The front caster of a robot vacuum swivels on this pin. Heights are from the underside of the caster fork's plate.
- Fork: nylon, with a 3.91 bore from 0 to 7.5. The pin turns with it.
- Chassis: a plastic bearing hole, 4.2 across, from 8 to 14. The pin must hold the caster in it when the robot is lifted, and be secured from above.
- Wheel: 24 across, its axis 14 below the plate and 7 behind the pin. It must not touch the pin.
- Load: 20 N sideways at the floor, 26 below the plate.
- Wet floors. 50,000 a year.

The side load bends the pin where it enters the chassis: 20 N x 34 mm = 680 N mm. A 4 mm shank has a section modulus of 6.3 mm³, so it sees about 108 MPa, easy for steel. In the 3.91 bore it is a press fit; in the chassis it has 0.1 play all round.

The head is 7 across and only 1.2 high, because the wheel's tread passes 2.5 below the plate at the head's edge. It takes 46 mm³, or 3.7 mm of 4 mm wire. That is less than one diameter, so a single blow forms it and cold heading suits the pin.

Above the chassis a groove, 3.2 across and 0.7 wide, is rolled in at 14.1 for a snap-on retaining clip. The shank ends at 16.5 with a rounded edge that leads it into the bores. Zinc plating keeps rust off.

CAD program (OpenSCAD, mm):

```openscad
// Caster stem. Cold headed, with a rolled groove for a DIN 6799 clip.

$fn = 96;

STEM_D = 4;

head = 7;
high = 1.2;
groove = 3.2;
z0 = 14.1;
z1 = 14.8;
length = 16.5;
r = STEM_D / 2;
rounding = 0.3;

// A quarter circle of points about centre, counterclockwise from angle start.
function quarter(centre, radius, start) =
    let (steps = $fn / 4)
    [for (i = [0:steps])
        let (a = start + 90 * i / steps)
        centre + radius * [cos(a), sin(a)]];

// (radius, z)
profile = concat(
    [[0, -high]],
    quarter([head / 2 - rounding, -high + rounding], rounding, -90),
    [[head / 2, 0], [r, 0], [r, z0], [groove / 2, z0], [groove / 2, z1], [r, z1]],
    quarter([r - rounding, length - rounding], rounding, 0),
    [[0, length]]
);

rotate_extrude()
    polygon(profile);
```
